Cement dust must stay out of two bearing eyes at a palletizing robot's elbow, yet a fitter has to open them to adjust the bearings. Each eye has a 67.96 mm bore, free for 12 mm below its face except for an inner ring, 54 mm across, that reaches to 9 mm below the face. On that ring a 52 mm disc turns to and fro, and stands 1 mm above the face. One eye's face is about 120 mm across, the other's 108 mm. Nothing but grease and knocks loads the part; 200 a year.

The closure should push in and pull out without screws. Acetal suits this: it gives a little in a press fit, does not rust and shrugs off grease. At 200 a year it is turned from bar, since a mould would not pay.

The spigot is 8 mm long and 0.08 mm larger than the bore. A 2 mm O-ring in its groove is squeezed by about a quarter, which seals the eye and holds the cap. The inside is bored to 60 mm and hollowed 4 mm into the head. The moving disc then has 4 mm round it and 3 mm above it.

The head is 116 mm across and 13 mm high, with a 10 mm radius so that knocks glance off. One size serves both eyes; on the smaller it overhangs by 4 mm, and a screwdriver behind the rim levers it out. On the larger the head lies flat, 2 mm inside the edge of the face, and its side stands upright for only 3 mm, so a plain rim would give neither fingers nor a tool a hold, and the cap couldn't be pulled out there. Two opposite slots for a screwdriver are therefore milled into the underside of the rim, each 12 mm wide, 2 mm high and 8 mm deep from the edge; they end 16 mm short of the spigot, so the O-ring still seals.

The model, in CadQuery:

```python
"""Elbow cap."""

import cadquery as cq

PRESS = 0.045
CAP_PRESS = 0.08
GROOVE_W = {2: 2.7, 3: 4}
LINK_BEARING = (40, 68, 19)
ELBOW_CAP_RING = (65, 2)
CAP_RING_AT = 4


def rim_groove(bore, cord):
    """The groove for an O-ring round a pilot."""
    r, half = bore / 2, GROOVE_W[cord] / 2
    return cq.Workplane("XY").circle(r + cord).circle(r).extrude(half, both=True)


def cup_seat(bearing):
    """The P7 bore that a bearing's cup is pressed into."""
    return bearing[1] - PRESS


diameter = 116
bore = cup_seat(LINK_BEARING)
seal = ELBOW_CAP_RING
height = 13
hollow = 4
crown = 10
slot_w, slot_h, slot_deep = 12, 2, 8  # for a screwdriver under the rim

r, spigot = diameter / 2, (bore + CAP_PRESS) / 2
cap = (
    cq.Workplane("XZ")
    .moveTo(0, hollow)
    .lineTo(spigot - 4, hollow)
    .lineTo(spigot - 4, -8)
    .lineTo(spigot - 0.8, -8)
    .lineTo(spigot, -8 + 0.8)
    .lineTo(spigot, 0)
    .lineTo(r, 0)
    .lineTo(r, height - crown)
    .tangentArcPoint((r - crown, height), relative=False)
    .lineTo(0, height)
    .close()
    .revolve(360, (0, 0, 0), (0, 1, 0))
)
cap = cap.cut(rim_groove(*seal).translate((0, 0, -CAP_RING_AT)))

slot = (
    cq.Workplane("XY")
    .box(slot_deep + 2, slot_w, slot_h, centered=(False, True, False))
    .edges("|Z and <X")
    .fillet(3)
    .translate((r - slot_deep, 0, 0))
)
cap = cap.cut(slot).cut(slot.rotate((0, 0, 0), (0, 0, 1), 180))

result = cap
```
